Middle body of a gas-driven diaphragm pump. It guides the rod and carries a gas chamber at each end and the gas valves in front. Origin at mid-rod: x along the rod, y rearward, z up.

- Rod 16 mm. Each end: bush 20 mm, its 24 x 2 flange from x = 46; seal 24 x 5.5 from 48; circlip groove 25.2 x 1.3 from 54; 48 mm bumper lands at 59.
- Chambers: faces x = ±60, 100 mm register 3 deep, O-ring 105 x 2.5, M8 threads at (y, z) = (-45.5, ±66.5), (80.5, 0).
- Plungers 5 mm at y = -32, z = 3.5: O-ring 4.8 x 1.5, bushing 12 mm from x = 46 to 54, 12.5 mm circlip groove.
- Pilot valve on that axis, sweeping x = ±39, in supply gas, which comes in through the valve face by a 5 mm way at (x, z) = (0, -15.5).
- Valve face y = -63: M10 screws at (x, z) = (±13, 37.5), (±27, -19); gas ways 12 mm at x = ±25, z = 24.
- Nameplate on top: 2.5 mm rivets at (±27.5, ±23).
- 8.6 bar; each chamber pulls with 7.8 kN, a bumper pushes with 9.8 kN.
- 2,000 a year.

The chambers pull on three ears an end, up to 2.8 kN each, and the gas pockets must be tight. I choose A356, gravity die cast, because the ears and screw bosses are heavy beside 5 mm walls.

The body is a box hollowed from behind, so one core shapes the inside around the rod's tube, the pockets and the bosses. The third ear stands far behind the box. A rib, about 8 mm thick at its rear edge and thicker inward with draft, ties the two rear ears together and sweeps into them with an 18 mm radius, so its rear edge runs into them without a sharp corner. As drawn, its flanks still meet the ears and end walls in sharp corners; these need 2 mm fillets before the die is cut.

The pilot pocket reaches about 1 mm past the moving parts. Two separate pockets lead gas from the valve face to the drilled 12 mm ways.

Bearing, seal and plunger bores are machined in from the ends, with bevelled mouths for the bush and the seal. The valve face is milled flat. On top, a raised frame holds the nameplate.

The model, in FreeCAD:

```python
"""Centre housing."""

import FreeCAD as App
import Part
from FreeCAD import Vector
from math import degrees, radians, sin, sqrt, tan

DRAFT = 1.5
DIE_STOCK = 0.5
SLOPE, LEAD_IN = tan(radians(DRAFT)), tan(radians(60))
PITCH = {6: 1, 8: 1.25, 10: 1.5}
TAP_DRILL = {6: 5, 8: 6.8, 10: 8.5}
CLEAR = {6: 6.6, 8: 9, 10: 11}
GROOVE_W, GROOVE_DEPTH = 3, 2  # grooves for a cord of 2.5


def pair(x, y):
    return [(x, y), (-x, y)]


def four(x, y):
    return pair(x, y) + pair(x, -y)


BOX_X, BOX_FRONT, BOX_BACK, BOX_Z, BOX_WALL = 48, 57, 20, 58, 5
END_X, END_R, EAR_R = 60, 60, 9.5
EARS = [(-45.5, 66.5), (-45.5, -66.5), (80.5, 0)]
FRAME, FRAME_TOP, FRAME_HOLES, FRAME_RIVET = (70, 63.5), 62.5, four(27.5, 23), (2.5, 5)  # for the nameplate
PAD_Y, VALVE_Z = 63, 3.5
SPIGOT_D, SPIGOT_L, END_GROOVE_R, RECESS_R = 100, 3, 53.75, 46  # seats of the inner chambers
HUB_X, HUB_R = 59, 24  # seats of the rod bumpers
CUP_D, CUP_X, CUP_L, CUP_CLIP = 24, 48, 6, (25.2, 1.3)  # rod seals, behind circlips DIN 472 24
BEARING_D = 20
BEARING_X = CUP_X - 2
RIB, RIB_Y, RIB_BLEND = 7, 52, 18  # a rib ties the rear ears together and sweeps out into them
PILOT_Y, POCKET_FLOOR, POCKET_X = 32, 19, 41  # pocket of the pilot valve
GAS_PORT, GAS_D, GAS_X = (-26, 24), 12, 25  # ways to the inner chambers
BUSH_D, BUSH_X, BUSH_L, GLAND_D, GLAND_L = 12, 46, 8, 7.3, 2.1  # plunger guides
CLIP_X = BUSH_X + BUSH_L
PLUNGER_SEAT = [(5.3, 30, HUB_X), (GLAND_D, BUSH_X - GLAND_L, HUB_X), (BUSH_D, BUSH_X, HUB_X), (12.5, CLIP_X, CLIP_X + 1.1)]
UPPER = (13, 34)
LOWER = (27, -22.5)
INLET_Y = -45.5
VALVE_SCREWS = pair(*UPPER) + pair(*LOWER)
CROWN = [(*LOWER, 12.5), (44, -9, -8), (16, 16, 20), (*UPPER, 22)]
VALVE_EDGE = [(0, INLET_Y, 20), (29, -44, -7), *CROWN]
PAD_EDGE = [*VALVE_EDGE[:3], (39, 1, 8.5), (43, 17, -7), CROWN[-1]]
GAS_HIGH = GAS_PORT[1] - VALVE_Z
FEED_Y = -19
BLOCK_X = 16
VALVE_THREAD = (10, 21)


def outline(*corners):
    """A polygon of corners (x, y), or (x, y, radius) where they are rounded."""
    points = [Vector(*c[:2]) for c in corners]
    turns = []
    for before, at, after, corner in zip(points[-1:] + points[:-1], points, points[1:] + points[:1], corners):
        if len(corner) == 2:
            turns.append((at, at, at))
            continue
        radius = corner[2]
        back, onward = (before - at).normalize(), (after - at).normalize()
        half = back.getAngle(onward) / 2
        middle = at + (back + onward).normalize() * (radius / sin(half) - radius)
        turns.append((at + back * (radius / tan(half)), middle, at + onward * (radius / tan(half))))
    edges = []
    for (start, middle, end), (onward, _, _) in zip(turns, turns[1:] + turns[:1]):
        if start != end:
            edges.append(Part.Arc(start, middle, end).toShape())
        edges.append(Part.makeLine(end, onward))
    return Part.Face(Part.Wire(edges))


def mirrored(circles):
    return [*circles, *[(-x, y, r) for x, y, r in reversed(circles) if x]]


def belt(circles, grow=0, z=0):
    """The outline that runs anticlockwise round circles (x, y, r), hollow where r is negative."""
    wheels = [(Vector(x, y, z), r + grow) for x, y, r in circles]
    spans = []
    for (a, ra), (b, rb) in zip(wheels, wheels[1:] + wheels[:1]):
        along = (b - a).normalize()
        lean = (ra - rb) / (b - a).Length
        normal = along * lean + Vector(along.y, -along.x, 0) * sqrt(1 - lean**2)
        spans.append((a + normal * ra, b + normal * rb))
    edges = []
    for (start, end), (onward, beyond), (centre, r) in zip(spans, spans[1:] + spans[:1], wheels[1:] + wheels[:1]):
        outward = (end - start).normalize() - (beyond - onward).normalize()
        middle = centre + outward.normalize() * abs(r)
        edges.append(Part.makeLine(start, end))
        edges.append(Part.Arc(end, middle, onward).toShape())
    return edges


def oblong(width, height, radius, at=(0, 0)):
    """The circles in the corners of a rounded rectangle."""
    x, y = at
    u, v = width / 2 - radius, height / 2 - radius
    return [(x + u, y - v, radius), (x + u, y + v, radius), (x - u, y + v, radius), (x - u, y - v, radius)]


def draw(plane, circles, length, draft=DRAFT):
    """A drafted prism, with a belt round circles, that narrows away from a plane."""
    near = belt(circles)
    far = belt(circles, -abs(length) * tan(radians(draft)), length)
    faces = [Part.Face(Part.Wire(near)), Part.Face(Part.Wire(far))]
    for a, b in zip(near, far):
        a0, a1, b0, b1 = [e.valueAt(p) for e in (a, b) for p in (e.FirstParameter, e.LastParameter)]
        if isinstance(a.Curve, Part.Circle):
            angle = degrees(a.LastParameter - a.FirstParameter)
            faces.append(Part.makeLine(a0, b0).revolve(a.Curve.Center, a.Curve.Axis, angle))
        else:
            faces.append(Part.Face(Part.makePolygon([a0, a1, b1, b0, a0])))
    solid = Part.Solid(Part.Shell(faces))
    solid.Placement = plane
    return solid


def pins(plane, points, radius, length, draft=DRAFT):
    """Drafted round pins that narrow away from a plane."""
    tip = radius - abs(length) * tan(radians(draft))
    way = plane.Rotation.multVec(Vector(0, 0, length))
    return [Part.makeCone(radius, tip, abs(length), plane.multVec(Vector(x, y, 0)), way) for x, y in points]


def turn(*profile):
    """Revolves corners (r, x) about the X axis."""
    face = outline(*[(x, r, *blend) for r, x, *blend in profile])
    return face.revolve(Vector(0, 0, 0), Vector(1, 0, 0), 360)


def drill(plane, points, d, depth):
    down = plane.Rotation.multVec(Vector(0, 0, -1))
    return [Part.makeCylinder(d / 2, depth, plane.multVec(Vector(x, y, 0)), down) for x, y in points]


def tap(plane, points, d, depth):
    """Blind threads, drilled two pitches deeper."""
    return drill(plane, points, TAP_DRILL[d], depth + 2 * PITCH[d]) + drill(plane, points, d, depth)


def across(x):
    return App.Placement(Vector(x, 0, 0), App.Rotation(Vector(1, 1, 1), 120))


def above(z):
    return App.Placement(Vector(0, 0, z), App.Rotation())


def facing(y, z):
    """A plane that looks to the front."""
    return App.Placement(Vector(0, y, z), App.Rotation(Vector(1, 0, 0), 90))


def pad(depth=0):
    """The plane of the valve's pad, or one at a depth behind it."""
    return facing(-PAD_Y + depth, VALVE_Z)


CENTRE = [(0, 0)]


def bar(*corners):
    """Extrudes corners (y, z) over the width of the box."""
    solid = outline(*corners).extrude(Vector(0, 0, 2 * BOX_X))
    solid.Placement = across(-BOX_X)
    return solid


def flip(shape):
    return shape.mirror(Vector(0, 0, 0), Vector(1, 0, 0))


def edges_in(shape, *limits):
    """The edges with their centres between limits (x, y, z, x, y, z)."""
    space = App.BoundBox(*limits)
    return [edge for edge in shape.Edges if space.isInside(edge.CenterOfMass)]


def ring_groove(x, radius):
    inner, outer = radius - GROOVE_W / 2, radius + GROOVE_W / 2
    return turn((inner, x - GROOVE_DEPTH), (outer, x - GROOVE_DEPTH), (outer, x), (inner, x))


def pilot_pocket():
    return mirrored([(0, FEED_Y + 1, 4), (8, -16.5, -4), (BLOCK_X, -8.5, 4), (*LOWER, -12.5), (POCKET_X - 4, -4, 4),
                     (POCKET_X - 4, 3, 4), (BLOCK_X + 1, 8, 4)])


def housing_hollow():
    """Cored out from behind, round the rod's tube, the pockets and the screw bosses"""
    front = BOX_WALL - BOX_FRONT
    hollow = draw(facing(END_R, 0), oblong(2 * POCKET_X + 5, 2 * (BOX_Z - BOX_WALL) + 2, 8), END_R - front, draft=1)
    bridge = bar((front - 1, -15), (14, -13.5, 8), (14, 13.5, 8), (-14, 14.5, 2), (-14.5, 20, 3), (front - 1, 21))
    islands = [bridge]
    for at in pair(GAS_X + 10, GAS_HIGH - 2):
        islands.append(draw(pad(5), oblong(44, 28, 11.5, at), -43))
    for points, height in (VALVE_SCREWS, 26), ([(0, FEED_Y + 1)], 44):
        islands += pins(pad(5), points, 9.5, -height)
    for island in islands:
        hollow = hollow.cut(island)
    return hollow


def housing_casting():
    """Poured in a gravity die, since its ears and bosses are too heavy for a pressure die."""
    end, spigot, (width, depth) = END_X + DIE_STOCK, END_X + SPIGOT_L, FRAME
    upper, lower, rear = [(*at, EAR_R) for at in EARS]

    thick = end - BOX_X + 2
    ears = draw(across(BOX_X - 2), [upper, lower, (0, -49, -5), rear, (0, 49, -5)], thick, draft=0)
    ears = ears.cut(drill(across(end), CENTRE, SPIGOT_D, thick)[0])
    ears = ears.cut(turn((0, BOX_X - 4), (EARS[2][0] - EAR_R, BOX_X), (100, BOX_X), (100, 0), (0, 0)))
    disc = turn((0, POCKET_X), (RECESS_R + 1, POCKET_X), (END_R, BOX_X + 1, 3), (END_R, end),
                (SPIGOT_D / 2 + DIE_STOCK, end), (SPIGOT_D / 2 + 0.4, spigot), (RECESS_R, spigot),
                (RECESS_R - 0.7, BOX_X, 2), (HUB_R + 0.7, BOX_X, 2), (HUB_R, HUB_X + DIE_STOCK),
                (0, HUB_X + DIE_STOCK))
    boss = pins(across(BOX_X), [(-PILOT_Y, VALVE_Z)], 11.5, CLIP_X + 3 - BOX_X, draft=2.5)[0]
    flange = ears.fuse(disc).fuse(boss).removeSplitter()

    reach = RIB_Y + RIB_BLEND
    web = bar((0, -RIB / 2 - reach * SLOPE), (reach, -RIB / 2), (reach, RIB / 2), (0, RIB / 2 + reach * SLOPE))
    sweep = oblong(2 * BOX_X + 1, 2 * reach, RIB_BLEND, (0, RIB_Y + reach))
    rib = web.cut(draw(above(-RIB), sweep, 2 * RIB, draft=0))

    housing = Part.makeBox(2 * BOX_X, BOX_FRONT + BOX_BACK, 2 * BOX_Z, Vector(-BOX_X, -BOX_FRONT, -BOX_Z))
    front = edges_in(housing, -1, -BOX_FRONT - 1, -BOX_Z - 1, 1, -BOX_FRONT + 1, BOX_Z + 1)
    housing = housing.makeFillet(1, front)
    pad_edge = [(x, y, r + 0.3) for x, y, r in mirrored(PAD_EDGE)]
    for piece in flange, flip(flange), draw(pad(8), pad_edge, 8 + DIE_STOCK):
        housing = housing.fuse(piece).removeSplitter()

    # Frame of the nameplate
    frame = draw(above(BOX_Z - BOX_WALL), oblong(width, depth, 2), FRAME_TOP - BOX_Z + BOX_WALL)
    housing = housing.fuse(frame).removeSplitter()
    foot = edges_in(housing, -width / 2, -depth / 2, BOX_Z - 0.1, width / 2, BOX_BACK - 1, BOX_Z + 0.1)
    housing = housing.makeFillet(1.5, foot)
    housing = housing.cut(draw(above(FRAME_TOP), oblong(width - 4.5, depth - 4.5, 1), -0.8, draft=0))
    window = draw(above(FRAME_TOP), oblong(width - 10, depth - 10, 1), -5.5, draft=4)
    for pin in pins(above(FRAME_TOP), FRAME_HOLES, 5, -5.5, draft=-4):
        window = window.cut(pin)
    housing = housing.cut(window)

    # The rib is blended into the back of the rod's tube
    housing = housing.cut(housing_hollow()).removeSplitter().fuse(rib).removeSplitter()
    root = edges_in(housing, -1, 13.9, -5.3, 1, 14.1, 5.3)
    housing = housing.makeFillet(2, root)

    deep = PAD_Y + DIE_STOCK - POCKET_FLOOR
    pockets = pins(pad(-DIE_STOCK), pair(GAS_X, GAS_HIGH), GAS_D / 2 + 0.5, -deep, draft=1)
    pockets.append(draw(pad(-DIE_STOCK), pilot_pocket(), -deep, draft=1))
    for pocket in pockets:
        housing = housing.cut(pocket)
    return housing


bore, cup, spigot = BEARING_D / 2, CUP_D / 2, SPIGOT_D / 2 - 0.05

# Both ends are machined alike
profile = [(bore, BEARING_X - 0.5 * LEAD_IN), (bore + 0.5, BEARING_X), (cup, BEARING_X),
           (cup, HUB_X - LEAD_IN), (cup + 1, HUB_X), (HUB_R + 1, HUB_X), (HUB_R + 1, 69),
           (spigot, 69), (spigot, END_X), (100, END_X), (100, 70), (0, 70)]
housing = housing_casting().cut(turn(*profile, *[(r, -x) for r, x in reversed(profile)]))

tools = [
    *drill(across(CUP_X + CUP_L + CUP_CLIP[1]), CENTRE, *CUP_CLIP),
    ring_groove(END_X, END_GROOVE_R),
    *drill(across(END_X), EARS, CLEAR[8], END_X - BOX_X),
    *drill(across(BOX_X), [GAS_PORT], GAS_D, BOX_X - GAS_X),
]
for d, start, end in PLUNGER_SEAT:
    tools += drill(across(end), [(-PILOT_Y, VALVE_Z)], d, end - start)
for tool in tools:
    housing = housing.cut(tool).cut(flip(tool))

housing = housing.cut(Part.makeBox(200, 2 * DIE_STOCK, 200, Vector(-100, -PAD_Y - 2 * DIE_STOCK, -100)))
for tool in tap(pad(), VALVE_SCREWS, *VALVE_THREAD) + drill(above(FRAME_TOP), FRAME_HOLES, *FRAME_RIVET):
    housing = housing.cut(tool)

result = housing.removeSplitter()
Part.show(result)
```
